- Closes the spring housing of a hydraulic valve and carries the screw that sets the pressure.
- Datum: the housing's end face, distances outward. The cap must come tight on this face, which is 25 mm inside and 28.4 outside.
- Housing thread: M30x1 male, from -9 to 0, with a relief behind it.
- A plunger, 23.94 across, comes out of the housing and must be stopped when its back is at 2.5.
- Adjusting screw: M8x1.25, 25 long. Its tip works from 2.5 down to -7. A thin M8 nut, 4 high, locks it from outside at every setting.
- Load on the screw: up to 8.1 kN outward.
- Goes on and off with a spanner.
- 5,000 needed each year.

All of the 8.1 kN passes from the M8 thread to the M30 thread, so both need length. The end wall is 7.5 mm thick, which gives the screw six turns and about 43 N/mm² of mean shear. With the screw fully in, 8 mm still stands out for the 4 mm nut.

The socket is 9.5 deep, threaded for 7.5 and relieved for 2, so the cap bottoms on the housing before the thread runs out. Behind it a 24.5 mm nest, 2.5 deep, takes the plunger's back and stops it.

The cap is turned from 36 mm C45 bar. Its 32 mm hexagon covers only the outer 8 mm and starts 2 mm beyond the relief; over the 30.3 relief the flats would leave just 0.85 mm of wall.

The model, in FreeCAD:

```python
"""Cap. z runs outward from its open mouth; the housing's end face, the brief's datum, is at z = CAP_SOCKET."""

import math

import FreeCAD as App
import Part
from FreeCAD import Vector

TUBE_D = 30
RELIEF_W = 2
SEAL_BORE = 24
CAP_D, CAP_L, CAP_AF, CAP_HEX = 36, 19.5, 32, 8
CAP_SOCKET = 9.5
CAP_RELIEF_D = 30.3
NEST_D, CAP_FLOOR = SEAL_BORE + 0.5, 12  # takes the plunger's back
SCREW_D = 8
CAP_MOUTH = [(CAP_D - 2, 0), (CAP_D, 1)]
CAP_END = [(CAP_AF - 1, CAP_L), (CAP_D, CAP_L - 1.4)]
CAP_INSIDE = [(TUBE_D + 0.6, 0), (TUBE_D, 0.3), (TUBE_D, CAP_SOCKET), (NEST_D, CAP_SOCKET), (NEST_D, CAP_FLOOR)]


def turned(outline):
    """An outline revolved about Z, solid to the axis."""
    points = [Vector(0, 0, outline[0][1])]
    points += [Vector(d / 2, 0, z) for d, z in outline]
    points += [Vector(0, 0, outline[-1][1]), points[0]]
    face = Part.Face(Part.makePolygon(points))
    return face.revolve(Vector(0, 0, 0), Vector(0, 0, 1), 360)


cap = turned(CAP_MOUTH + CAP_END[::-1])

hex_r = CAP_AF / 2 / math.cos(math.radians(30))
corners = []
for i in range(6):
    angle = math.radians(90 + 60 * i)
    corners.append(Vector(hex_r * math.cos(angle), hex_r * math.sin(angle), CAP_L - CAP_HEX))
hexagon = Part.Face(Part.makePolygon(corners + [corners[0]])).extrude(Vector(0, 0, CAP_HEX))
around = Part.makeCylinder(CAP_D, CAP_HEX, Vector(0, 0, CAP_L - CAP_HEX))
cap = cap.cut(around.cut(hexagon))

cap = cap.cut(turned(CAP_INSIDE))
cap = cap.cut(turned([(CAP_RELIEF_D, CAP_SOCKET - RELIEF_W), (CAP_RELIEF_D, CAP_SOCKET)]))
cap = cap.cut(Part.makeCylinder(SCREW_D / 2, CAP_L))

result = cap.removeSplitter()
Part.show(result)
```
